This piece joins motor and gear in a robot joint. Datum is the face that clamps the gear's brim; distances run back towards the motor.

- Gear: brim bore Ø66, to be centred on you. Grease must not pass this face.
- Front rotor bearing, 17 × 26 × 5, entering from the gear side at 1 mm. A Ø42 plate holds it with three M2.5 on a 37 mm circle, sealed by a 30 × 1 O-ring.
- Housing: Ø82 bore, stopping at 5.5 mm.
- Stator: Ø65, core from 10.5 to 34.5 mm, windings 4 mm longer at each end. Leads leave at 285°.
- End shield: Ø65 pilot, 2 mm long, seated at 41 mm.

Fourteen M3 screws pass on a 76 mm circle: ten at 30° steps, leaving out 0° and 180°, and four from the end shield at 75°, 165°, 255° and 345°. A 3 mm dowel for the housing is at 180°. The motor gives 1 N m. 3,000 a year.

Gear, bearing and stator must share one axis, so I put all their seats in one turned piece of 6061, which also carries the stator's heat away.

The front has a 1 mm spigot for the brim's bore, with an O-ring groove just outside it. A 4.5 mm bulkhead closes the case behind. Its hub is 6.5 mm deep: 5 mm for the bearing and a 1.5 mm lip as its stop. A second groove seals the bearing's plate. The plate's three screw holes lie outside that groove and go right through the bulkhead, so their screws go in with thread lock, which keeps the grease out of the threads.

The rim is 5.5 mm thick. The screws only pass through it and clamp it, so the joint's torque doesn't go through the thin sleeve.

That sleeve has a 2 mm wall, with a 1 mm step that sets the stator's depth. The four screws from the end shield press on it: at about 2 kN each, 8,000 N over some 400 mm² is 20 MPa, which 6061 bears easily. A 9 mm wide notch at 285° lets the leads out.

The model, in CadQuery:

```python
"""Large motor case. Sleeve for the stator, and bulkhead for the front rotor bearing. Its spigot centres the gear, its rim the housing. The brief's datum is at z = 34, and z grows towards the motor."""

from math import cos, radians, sin
import cadquery as cq

# z grows towards the motor
brim_z = 34
web_z = 35
stator_r = 32.5
stack = 24
winding = 4
sleeve_t = 2
sleeve_z = 75
screw_angles = (30, 60, 90, 120, 150, 210, 240, 270, 300, 330)
tie_angles = (75, 165, 255, 345)

drive_r = 45 - 4  # nothing on a drive is wider, so that the housing and its seal slide over it
bolt_r = 41 - 3
brim_bore_r = bolt_r - 5
brim_ring_r = bolt_r - 3.5  # O-rings, at the middle of their cord
floor_z = web_z + 4.5
stack_z = floor_z + 1 + winding
lead_z = stack_z + stack - 0.5

FIT, SEAT_FIT = 0.015, 0.035  # off the radius of a pilot, and of one that joins two links or their pieces
PRESS = 0.02
LEAD_IN = 0.5
EDGE = 0.3
DOWEL_ANGLE = 180
DOWEL_D = 3
CORD, GROOVE_W, GROOVE_DEPTH, RETAINER_RING_R = 1, 1.5, 0.75, 15.5
ROTOR_BEARING = (17, 26, 5)
RETAINER_BOLT_R = 18.5
CASE_HUB_R, LEAD_NOTCH = 15, 9
THIRDS = (60, 180, 300)
MOTOR_ANGLE = 285


def around(r, angles):
    """Points on a circle."""
    return [(r * cos(radians(a)), r * sin(radians(a))) for a in angles]


def level(z):
    return cq.Workplane("XY", origin=(0, 0, z))


def groove_r(ring_r):
    """The middle of a face groove, whose outer wall the O-ring lies against."""
    return ring_r + (CORD - GROOVE_W) / 2


def ring_groove(ring_r, z):
    """An O-ring's groove, up from a face at z."""
    r = groove_r(ring_r)
    return level(z).circle(r + GROOVE_W / 2).circle(r - GROOVE_W / 2).extrude(GROOVE_DEPTH)


seat, hub = ROTOR_BEARING[1] / 2, floor_z + 2
spigot, pilot, sleeve = brim_bore_r - FIT, drive_r - SEAT_FIT, stator_r + sleeve_t

case = (
    cq.Workplane("XZ")
    .polyline([
        (seat, web_z + EDGE), (seat + EDGE, web_z),
        (spigot - 1.5, web_z), (spigot - 1.5, brim_z - 1),
        (spigot - EDGE, brim_z - 1), (spigot, brim_z - 1 + EDGE), (spigot, brim_z),
        (pilot, brim_z), (pilot, floor_z - LEAD_IN), (pilot - LEAD_IN, floor_z),
        (sleeve, floor_z), (sleeve, sleeve_z),
        (stator_r + EDGE, sleeve_z), (stator_r, sleeve_z - EDGE),
        (stator_r, stack_z), (stator_r - 1, stack_z), (stator_r - 1, floor_z),
        (CASE_HUB_R, floor_z), (CASE_HUB_R, hub), (11.5, hub),
        (11.5, web_z + ROTOR_BEARING[2]), (seat, web_z + ROTOR_BEARING[2]),
    ])
    .close()
    .revolve(360, (0, 0, 0), (0, 1, 0))
)

lead_notch = (
    cq.Workplane("XY")
    .box(LEAD_NOTCH, LEAD_NOTCH, stack, centered=(True, True, False))
    .translate((stator_r, 0, lead_z))
    .rotate((0, 0, 0), (0, 0, 1), MOTOR_ANGLE)
)

case = (
    case.cut(lead_notch)
    .cut(ring_groove(brim_ring_r, brim_z))
    .cut(ring_groove(RETAINER_RING_R, web_z))
    .copyWorkplane(level(floor_z))
    .pushPoints(around(bolt_r, screw_angles + tie_angles))
    .hole(3.4, floor_z - brim_z)
    .copyWorkplane(level(floor_z))
    .pushPoints(around(bolt_r, [DOWEL_ANGLE]))
    .hole(DOWEL_D - PRESS, floor_z - brim_z)
    .copyWorkplane(level(floor_z))
    .pushPoints(around(RETAINER_BOLT_R, THIRDS))
    .hole(2.5, floor_z - web_z)
)

result = case
```
